- Needed: an edging that makes the rim of a fall mat easy to see, so that patients and staff don't trip on it.
- Datum: the floor, under the turning axis of the robot behind the mat.
- The mat's foot is at 2,694 mm forward and 629 mm to each side, with 194 mm corner radii. Its sides lean in 6° toward the top.
- The mat is 122 mm high. Near the robot's plinth, about 1,180 forward at the sides, its surface sweeps up to 150 mm.
- The edging runs along the front and both sides; the plinth closes the fourth.
- A foam pad covers the plinth's front, which leans back 30°. The pad's lower end rests on the rear ends of mat and edging, in a joint that falls 20° toward the plinth, from 150 mm to about 117 mm high.
- Room: to 2,800 forward and 700 to each side.
- Feet step on it, wheelchairs bump it, and it is wiped with disinfectant.
- Yearly need: 10.

The rim has to stand out in colour and stay as soft as the mat, so it is a separate strip of moulded foam with its own orange polyurethane skin. Two pieces need no masking between colours, and a torn rim can be replaced alone.

The strip is 16 mm wide, enough to read as a line from standing height, and takes the outline to 2,710 mm forward and 645 mm to each side. Its corner radius of 210 mm shares its centre with the mat's 194 mm, so the width stays even round the bend.

Its top has the mat's own section: level at 122 mm, then up the same sweep at the plinth. There is no step between the two to catch a toe. Both faces lean 6°, so the strip lies flat against the mat for gluing.

The part in build123d (millimetres):

```python
"""Mat border."""

import math
from build123d import *

def tan(degrees):
    return math.tan(math.radians(degrees))


DECK = 350
BOW_CENTRE, BOW_LEAN, BOW_TOP = 2200, 30, -1016  # the plinth's front is an arc about this x
PAD_TOP = 372
PAD_THICK = 95
PAD_MITRE = 40
PAD_EDGE = 4
MAT_FRONT, MAT_HALF, MAT_HIGH, MAT_CORNER, MAT_LEAN, MAT_SWEEP_R, MAT_TRIM = -2710, 645, 122, 210, 6, 150, 16


def outline(corners):
    """A flat face through corners (x, y, radius)."""
    turn = sum(a[0] * b[1] - a[1] * b[0] for a, b in zip(corners, [*corners[1:], corners[0]]))
    face = Face(Wire.make_polygon([c[:2] for c in corners[:: 1 if turn > 0 else -1]]))
    for x, y, radius in (c for c in corners if len(c) > 2 and c[2]):
        face = face.fillet_2d(radius, [face.vertices().sort_by_distance((x, y, 0))[0]])
    return face


def both_sides(corners):
    """Corners of one side, then their mirror images."""
    return [*corners, *((x, -y, r) for x, y, r in reversed(corners) if y)]


def fall_mat_profile():
    """Mat and plinth pad in section along the middle, as (radius about the bow's centre, height)."""
    lean = math.radians(BOW_LEAN)
    back = lambda z: BOW_CENTRE - BOW_TOP + (DECK - z) * tan(BOW_LEAN)
    front = lambda z: back(z) + PAD_THICK / math.cos(lean)
    return outline([(back(PAD_TOP), PAD_TOP, PAD_EDGE), (front(PAD_TOP), PAD_TOP, 0), (front(MAT_HIGH), MAT_HIGH, MAT_SWEEP_R / 2), (5200, MAT_HIGH, 0), (5200, 0, 0), (back(0), 0, MAT_SWEEP_R + 80)]), front, back


def fall_mat_body(upper):
    profile, front, back = fall_mat_profile()
    mitre = outline([(front(150) + 200, 150 + 200 * tan(PAD_MITRE - 20), 0), (front(150) - 400, 150 - 400 * tan(PAD_MITRE - 20), 0), (3000, 600, 0), (front(150) + 200, 600, 0)])
    cut = (profile & mitre if upper else profile - mitre).face()
    return Pos(BOW_CENTRE) * Rot(Z=160) * Solid.revolve(Plane.XZ * cut, 40, Axis.Z)


def mat_plan(less):
    return Solid.extrude_taper(Pos(Z=-1) * outline(both_sides([(MAT_FRONT + less, MAT_HALF - less, MAT_CORNER - less), (0, MAT_HALF - less, 0)])), (0, 0, 250), MAT_LEAN)


result = ((fall_mat_body(False) & mat_plan(0)) - mat_plan(MAT_TRIM)).solid()
```
